- Job: a stay that carries a side armour plate on the gun pod of a toy vehicle.
- It joins two parallel cross axles, 24 mm apart. Both are 4.7 mm across with 1.8 mm arms, and their arms lie along and across the line between them.
- Along the axles there is 4.2 mm of room, between the pod's rail and the next pieces.
- It must keep the armour from swinging about either axle.
- Load: the whole toy, 4.1 N, may hang from one axle, across the stay.
- Joints are made by hand, 25 N at most each.
- Free system holes (4.9 mm, 8 mm pitch) are welcome, so that other kits can use the piece.
- Indoors; 200,000 a year.

The stay must lock to both axles, so each end has a cross bore. The bore grips by 0.04 mm on the tips of one arm and clears the rest, which keeps the push low.

With 4.2 mm of room, the beam is 3.8 mm thick and keeps 0.4 mm of play. It is 7.4 mm wide with round ends. Between the axles, 24 mm leaves space for two plain 4.9 mm holes at the system's pitch.

The worst bending is at the held axle: 4.1 N x 24 mm = 98 N mm. The section there, 3.8 x 7.4 mm less the bore, has about 26 mm³, so the stress is 3.8 MPa. ABS carries that easily.

It is injection moulded in two plates that part at mid-thickness, with 0.8 degrees of draft on the outside both ways. At this thickness it needs no pockets.

The part in CadQuery (millimetres):

```python
"""Thin beam."""

import math
import cadquery as cq

U = 8  # hole pitch
WIDE = 7.4  # a beam, across its holes
THIN = 3.8  # a piece of half a module
HOLE = 4.9  # pin hole of the system
DRAFT = 0.8
PLAY = 0.06
AXLE, AXLE_ARM = 4.7, 1.8  # cross axle of the system
AXLE_GRIP = 0.04  # a cross bore bears only on the tips of one arm and springs oval: an axle slides in with 6 to 20 N


def cross_bore(deep):
    """A bore that grips a cross axle, about the origin along z."""
    arm = AXLE_ARM + PLAY
    a = arm / 2
    long = (AXLE + PLAY) / 2
    short = long - (PLAY + AXLE_GRIP) / 2  # the arm along y
    x, y = math.sqrt(long**2 - a**2), math.sqrt(short**2 - a**2)
    return (
        cq.Workplane("XY", origin=(0, 0, -deep / 2))
        .moveTo(x, -a)
        .threePointArc((long, 0), (x, a))
        .lineTo(a, a)
        .lineTo(a, y)
        .threePointArc((0, short), (-a, y))
        .lineTo(-a, a)
        .lineTo(-x, a)
        .threePointArc((-long, 0), (-x, -a))
        .lineTo(-a, -a)
        .lineTo(-a, -y)
        .threePointArc((0, -short), (a, -y))
        .lineTo(a, -a)
        .close()
        .extrude(deep)
        .edges("|Z")
        .filter(lambda e: math.hypot(e.Center().x, e.Center().y) < arm)
        .fillet(0.4)
    )


steps = 3
crosses = [0, 3]
thick = THIN

part = (
    cq.Workplane("XY")
    .center(steps * U / 2, 0)
    .slot2D(steps * U + WIDE, WIDE)
    .extrude(thick / 2, both=True, taper=DRAFT)
    .faces(">Z")
    .workplane(origin=(0, 0, 0))
    .pushPoints([(k * U, 0) for k in range(steps + 1) if k not in crosses])
    .hole(HOLE)
)
for k in crosses:
    part = part.cut(cross_bore(thick).translate((k * U, 0, 0)))

result = part
```
